- Five single-core supply conductors and one data cable enter a charging column through its floor. This part holds their glands and closes the floor opening.
- Floor opening: 402 x 60 mm. Its centre is the datum, x to the right.
- Tapped M5 holes in the floor: x = -212, 0 and 212, each at 42 mm in front of and behind the centre line.
- A sponge gasket, 2 mm when squeezed, lies between part and floor.
- Supply glands M40 x 1.5, on the centre line at x = -122 (earth), -8, 52, 112 and 172. Their locknuts are 46 mm across flats.
- Data gland M20 x 1.5 at x = -172.
- Each phase carries up to 305 A at 50 Hz through its own hole.
- Damp air from below, IP54. Fitted from above, through the front door.

Each phase passes through its own hole, so the metal closes a ring round a single alternating current. In magnetic steel that ring would heat up. I use aluminium 5052, which isn't magnetic, 3 mm thick and laser cut flat.

At 444 x 104 the plate overlaps the opening by 21 mm at the ends and 22 mm along the sides. That gives the gasket a full seat and puts the screws 10 mm from the plate's edge. The screw holes are 5.5 for M5.

The gland holes are 40.3 and 20.3, which is 0.3 of play on the thread, so the gland's own seal covers the gap. At a pitch of 60 the locknuts, 53 across their corners, leave 7 mm between them. They also pass the 60 mm opening, so the glands can be fitted on the bench and the whole plate lowered in.

The part in FreeCAD (millimetres):

```python
"""Gland plate, drawn in the column's place: the floor opening's centre lies at x = 52, y = 312, the floor's top at z = 100; y points to the back."""

import FreeCAD as App
import Part
from FreeCAD import Vector

THICK = 3
PLINTH = 97
FLOOR = PLINTH + THICK
FOAM_SET = 2
RISER_X = 206
POLE_PITCH = 48
POLE_X = [RISER_X - k * POLE_PITCH for k in (3, 2, 1, 0)]  # N, L1, L2, L3
SUPPLY_Y = 312
SUPPLY_PITCH = 60
SUPPLY_X = [sum(POLE_X) / 4 + (k - 1.5) * SUPPLY_PITCH for k in range(4)]
SUPPLY_GLAND, GLAND_PLAY = (40, 45, 48, 28), 0.3  # thread, across flats, length and bore: it grips 19 to 28, cores of up to 240 mm2


def grid(wide, high, z=0):
    """The corners of a rectangle, or the ends of a line, about the origin."""
    return [Vector(x, y, z) for x in sorted({-wide / 2, wide / 2}) for y in sorted({-high / 2, high / 2})]


def drill(shape, places, d, depth):
    """Holes that run from each place against its z, as a screw does."""
    return shape.cut([Part.makeCylinder(d / 2, depth, place - Vector(0, 0, depth)) for place in places])


GLAND_Z = FLOOR + FOAM_SET + THICK
GLAND_PLATE_SIZE = (444, 104, 5)
GLAND_PLATE = Vector(52, SUPPLY_Y, GLAND_Z)
GLAND_PLATE_SCREWS = [GLAND_PLATE + spot for spot in grid(424, 84) + grid(0, 84)]
SUPPLY_GLANDS = [Vector(x, SUPPLY_Y, GLAND_Z) for x in (-70, *SUPPLY_X)]
DATA_GLAND = Vector(-120, SUPPLY_Y, GLAND_Z)

wide, high, radius = GLAND_PLATE_SIZE
plate = Part.makeBox(wide, high, THICK, GLAND_PLATE - Vector(wide / 2, high / 2, THICK))
plate = plate.makeFillet(radius, [e for e in plate.Edges if e.BoundBox.ZLength > THICK / 2])
plate = drill(plate, GLAND_PLATE_SCREWS, 5.5, THICK)
plate = drill(plate, SUPPLY_GLANDS, SUPPLY_GLAND[0] + GLAND_PLAY, THICK)  # gland hole M40
plate = drill(plate, [DATA_GLAND], 20 + GLAND_PLAY, THICK)  # gland hole M20

result = plate
Part.show(result)
```
